Turning lever that carries a breaker's moving contact and shows its state. Positions in mm from its pivot, contacts open; left and right from the pole's middle.
- Pivot: fixed 2 mm pin between bosses 9.65 left and 9.55 right; turns 24°.
- Catch: 2 mm pin, 10.05 below, 1.25 behind; catch 7.6 to 10.6 left.
- Contact arm: 2 mm pin, 5.26 below, 5.51 behind; ears 9 apart about the middle, with a spring 5.9 inside between them. Its tail rests 2.5 from the pivot.
- Opening spring: 5.3 inside, round the pivot; its leg pushes 4.2 below, 5 in front, 10.5 right, with up to 90 N·mm.
- Stop rib: 6.6 in front, 7.1 to 10.1 below, ending 1.3 left.
- Green flag, 2.4 wide, 9.4 below; tenon 1.44 × 3.04, centred 3.7 in front. Red must replace it under a window beginning 5.5 right.
- Case wall 12 right.
- 400,000 a year.

Catch, contact arm, two springs and a flag all act on this lever, in different planes. Everything therefore stands parallel to the pivot on one 3 mm plate, and the part is injection moulded without side cores. Red PA6-GF30 V0 makes the lever its own "closed" signal.

The hub is 18.9 mm long. The catch pushes 9.1 mm left of the middle and the opening spring acts on the right, so a short hub would tip on its pin. At 5 mm diameter the hub is also the stop for the arm's tail.

The arm's boss is 8.6 mm long with the plate, which leaves 0.2 mm at each ear, and 5.2 mm thick, so that the contact spring fits round it. Holes of 1.98 mm hold the catch's and arm's pins.

A red bar starts 0.15 mm beside the flag and runs to 0.4 mm from the case wall, under the window. The 3 mm peg for the opening spring merges with it along its length, and each stiffens the other. With a bar 1.25 mm deep, that alone is not enough: 90 N·mm at 4.2 mm is 21 N, 11.8 mm from the plate, and would bend the root with 250 N·mm. This would make about 80 MPa for as long as the breaker is on, where warm, moist PA6-GF30 should carry no more than some 30 MPa, so the peg would creep or break and the spring lose its hold on the lever. A web 1.5 mm thick therefore joins peg and hub from the plate to 6.5 mm right, just short of the spring's coil, and the bar is 2.65 mm deep. Only 4 mm of the peg stands free, with about 20 MPa.

The part in CadQuery (millimetres):

```python
"""Carrier, drawn from its pivot and the pole's middle: x up, y to the front, z to the right.

The points named _AT, WINDOW_X and FLAG_Y are places in the case; the pivot's place is taken off them.
"""

from math import cos, radians, sin
import cadquery as cq

POLE = 27
WALL = 1.5
DRAFT = 0.5
PLAY = 0.15
TIGHT = 0.02
SIDE = POLE / 2
FLOOR = SIDE - WALL
WINDOW_X = 3.7
PIN_D = 2
CARRIER_AT, CARRIER_HUB, CARRIER_Z = cq.Vector(13.1, 52), 2.5, (-4.3, -1.3)
CATCH_AT = cq.Vector(3.05, 50.75)
CATCH_Z, CATCH_T = -9.1, 3  # the catch's middle plane and its thickness
CATCH_RIGHT = CATCH_Z + CATCH_T / 2
CARRIER_PEG = cq.Vector(-4.2, 5)
CARRIER_PEG_R = 1.5
WEB_T, WEB_END = 1.5, 6.5  # between hub and peg; it ends short of the opening spring's coil
EYE_R = 2.4
CARRIER_HUB_Z = (-9.5, 9.4)
FLAG_Y, FLAG_W, FLAG_TENON = 58.6, 2.4, (0.7, -4.4, -1.4)
ARM_OFF = -20.5
ARM_BACK = 5.5


def turned(centre, x, y, angle):
    c, s = cos(radians(angle)), sin(radians(angle))
    return centre + cq.Vector(x * c - y * s, x * s + y * c)


ARM_AT = turned(CARRIER_AT, CARRIER_HUB - ARM_BACK, -7, ARM_OFF)


def plane_at(centre, z):
    return cq.Workplane("XY", origin=centre + cq.Vector(0, 0, z))


def boss(r, centre, z0, z1):
    """A moulded round: full size at z0, drafted toward z1."""
    return plane_at(centre, z0).circle(r).extrude(z1 - z0, taper=DRAFT)


left, right = CARRIER_Z
hub = cq.Vector(0, 0)
catch, arm, flag = CATCH_AT - CARRIER_AT, ARM_AT - CARRIER_AT, cq.Vector(WINDOW_X, FLAG_Y) - CARRIER_AT

outline = [
    cq.Vector(1.9, 1.4),
    flag + cq.Vector(6.7, 0),
    flag + cq.Vector(-2, 0),
    catch + cq.Vector(-2.1, 0.6),
    catch + cq.Vector(-1.5, -1.6),
    arm + cq.Vector(-1.5, -1.5),
    arm + cq.Vector(2, -0.9),
]
body = (
    plane_at(hub, left)
    .polyline([(p.x, p.y) for p in outline])
    .close()
    .extrude(right - left, taper=DRAFT)
    .union(boss(EYE_R, catch, left, right))
    .union(boss(2.7, arm, left, right))
)

for end in CARRIER_HUB_Z:
    body = body.union(boss(CARRIER_HUB, hub, left, end))  # the arm's tail stops on this hub
body = body.union(boss(2.3, catch, left, CATCH_RIGHT + PLAY))
body = body.union(boss(2.6, arm, right, -left))
body = body.union(boss(CARRIER_PEG_R, CARRIER_PEG, right, FLOOR - 0.4))

# the web holds the peg to the hub, against the opening spring
web_side = cq.Vector(-CARRIER_PEG.y, CARRIER_PEG.x).normalized() * (WEB_T / 2)
web = [hub - web_side, CARRIER_PEG - web_side, CARRIER_PEG + web_side, hub + web_side]
body = body.union(
    plane_at(hub, right)
    .polyline([(p.x, p.y) for p in web])
    .close()
    .extrude(WEB_END - right, taper=DRAFT)
)

# shows red in the window when on
flag_x = FLAG_W / 2 + PLAY
body = body.union(
    plane_at(flag, right)
    .moveTo((flag_x + 5) / 2, (-2.8 - 0.15) / 2)
    .rect(5 - flag_x, 2.8 - 0.15)  # this deep, it also stiffens the peg
    .extrude(FLOOR - 0.4 - right, taper=DRAFT)
)

tenon_x, tenon_y0, tenon_y1 = FLAG_TENON
body = body.cut(
    plane_at(flag, left)
    .moveTo(0, (tenon_y0 + tenon_y1) / 2)
    .rect(2 * tenon_x, tenon_y1 - tenon_y0)
    .extrude(right - left)
)

# A long running bore, drafted from both ends to its middle.
for end in CARRIER_HUB_Z:
    body = body.cut(boss(PIN_D / 2 + PLAY, hub, end, sum(CARRIER_HUB_Z) / 2))

# the catch's pin is knurled, the arm's grooved
for centre in (catch, arm):
    body = body.cut(plane_at(centre, -SIDE).circle((PIN_D - TIGHT) / 2).extrude(2 * SIDE))

result = body
```
